The wafer loader's control panel ends in a flat steel flange, 178 mm wide and 1.2 mm thick, that must sit 7 mm above the base plate. Fill that gap.

- Base plate: two M3 threads, 140 mm apart, in a line across the machine. Screws come down through the flange into them.
- Flange: reaches from 6 mm behind the screw line to well in front of it.
- Room: the base plate ends 8 mm in front of the line, and a circuit board begins 10 mm behind it.

Keys on the panel are pressed down with up to 20 N, and part of this load ends here. The place is dry and covered. One per loader makes 200 a year.

Two loose spacers would set the height, but between them the 1.2 mm flange would span 140 mm unsupported. One bar, 160 mm long, carries it all the way, and is one piece to place instead of two.

It is sawn 12 mm wide from 8 mm 6061 plate, milled on one face to 7 mm and drilled, which needs no tool of its own. The 7 mm thickness is the gap itself, so neither face that sets it is left as sawn.

At 12 mm wide, the bar reaches 6 mm to each side of the screws. Its rear edge lines up with the flange's. That leaves 4 mm to the circuit board and 2 mm to the base plate's front edge.

Two plain 3.4 mm holes, 140 mm apart, let the panel's own screws pass through into the base, so the bar needs no threads or screws of its own. Spread over 12 x 160 mm, the 20 N press does not matter for its strength.

The part in FreeCAD (millimetres):

```python
"""Panel foot."""

import FreeCAD as App
import Part
from FreeCAD import Vector

SIDES = (1, -1)
CLEAR = {2: 2.4, 2.5: 2.9, 3: 3.4, 4: 4.5, 5: 5.5}  # clearance holes
Z_BASE = 25
BASE_T = 8
Z_FLOOR = Z_BASE + BASE_T
PANEL_FOOT = 40
PANEL_BAR_W, PANEL_BAR_L = 12, 160
PANEL_SCREWS = [(132, s * 70) for s in SIDES]


def drill(shape, points, d, depth):
    holes = [Part.makeCylinder(d / 2, depth, p) for p in points]
    return shape.cut(holes)


bar = Part.makeBox(
    PANEL_BAR_W,
    PANEL_BAR_L,
    PANEL_FOOT - Z_FLOOR,
    Vector(-PANEL_BAR_W / 2, -PANEL_BAR_L / 2, 0),
)
bar = drill(bar, [Vector(0, y, 0) for _, y in PANEL_SCREWS], CLEAR[3], PANEL_FOOT - Z_FLOOR)

result = bar
Part.show(result)
```
